At the nose of a warehouse robot a 250 g safety scanner needs a firm seat 86 mm above the floor plate. From the scanner's vertical axis, its two M3 screws lie 6 mm behind and 36 mm to either side, in ears 84 mm wide overall. The floor plate has M5 threads 33 mm ahead and 24 mm to either side. A steel lug that carries a pivot stands 20 to 26 mm behind the axis and reaches 81 mm above the plate, and the body's skirt closes the space 45 mm ahead, or 43 mm at the sides. The scanner must keep its level when the robot crosses floor steps. 1,500 are made a year.

The lug stands under the scanner's rear half, so the support has to come up in front of it. I fold a Z from 3 mm S235: a top that reaches back over the lug, one leg 16 mm ahead of the axis, and a foot that turns forward to the floor threads. The top's underside passes 2 mm above the lug.

The foot ends 41 mm ahead, just short of the skirt, and its two 5.5 mm holes are open from above before the scanner goes on. At 86 mm the bracket is as wide as the scanner's ears need, and that width also stiffens the single leg. The M3 threads are tapped straight into the sheet. It is laser-cut, folded, tapped and zinc-plated.

The model, in FreeCAD:

```python
"""Scanner bracket."""

import FreeCAD as App
import Part
from FreeCAD import Vector

CLEARANCE = 30


def both(x, y):
    return [(-x, y), (x, y)]


FLOOR_T = 6
FLOOR_Z = CLEARANCE + FLOOR_T
SCANNER_Y, SCANNER_Z, SCANNER_SCREWS, SCANNER_FEET = 408, 122, both(36, -6), both(24, 441)
BRACKET_T = 3
SCANNER_BRACKET_LINE = [(-30, SCANNER_Z - FLOOR_Z - 1.5), (16, SCANNER_Z - FLOOR_Z - 1.5), (16, 1.5), (41, 1.5)]


def rods(points, d, z0, z1):
    """Cylinders at the points, from z0 to z1: holes, pins and bosses."""
    return [Part.makeCylinder(d / 2, abs(z1 - z0), Vector(x, y, min(z0, z1))) for x, y in points]


def folded(line, thick, width):
    """Sheet along a mid-line in XZ, centred on y = 0; its square bends have one thickness as radius inside."""
    mids = [Vector(x, 0, z) for x, z in line]
    ways = [(b - a).normalize() for a, b in zip(mids, mids[1:])]
    normals = [Vector(-w.z, 0, w.x) * (thick / 2) for w in ways]
    shifts = [normals[0], *(a + b for a, b in zip(normals, normals[1:])), normals[-1]]
    left = [p + s for p, s in zip(mids, shifts)]
    right = [p - s for p, s in zip(mids, shifts)]

    outline = left + right[::-1]
    section = Part.Face(Part.makePolygon(outline + outline[:1]))
    section.translate(Vector(0, -width / 2, 0))
    sheet = section.extrude(Vector(0, width, 0))

    inside, outside = [], []
    for a, b, p, q in zip(ways, ways[1:], left[1:-1], right[1:-1]):
        if a.cross(b).y > 0:
            p, q = q, p
        inside.append(p)
        outside.append(q)
    for radius, corners in ((thick, inside), (2 * thick, outside)):
        edges = [e for e in sheet.Edges if any(e.CenterOfMass.distanceToPoint(c) < 1e-4 for c in corners)]
        sheet = sheet.makeFillet(radius, edges)
    return sheet


top = SCANNER_Z - FLOOR_Z
bracket = folded(SCANNER_BRACKET_LINE, BRACKET_T, 86)
bracket = bracket.cut(rods([(y - SCANNER_Y, x) for x, y in SCANNER_FEET], 5.5, 0, BRACKET_T) + rods([(y, x) for x, y in SCANNER_SCREWS], 3, top - BRACKET_T, top))

result = bracket
Part.show(result)
```
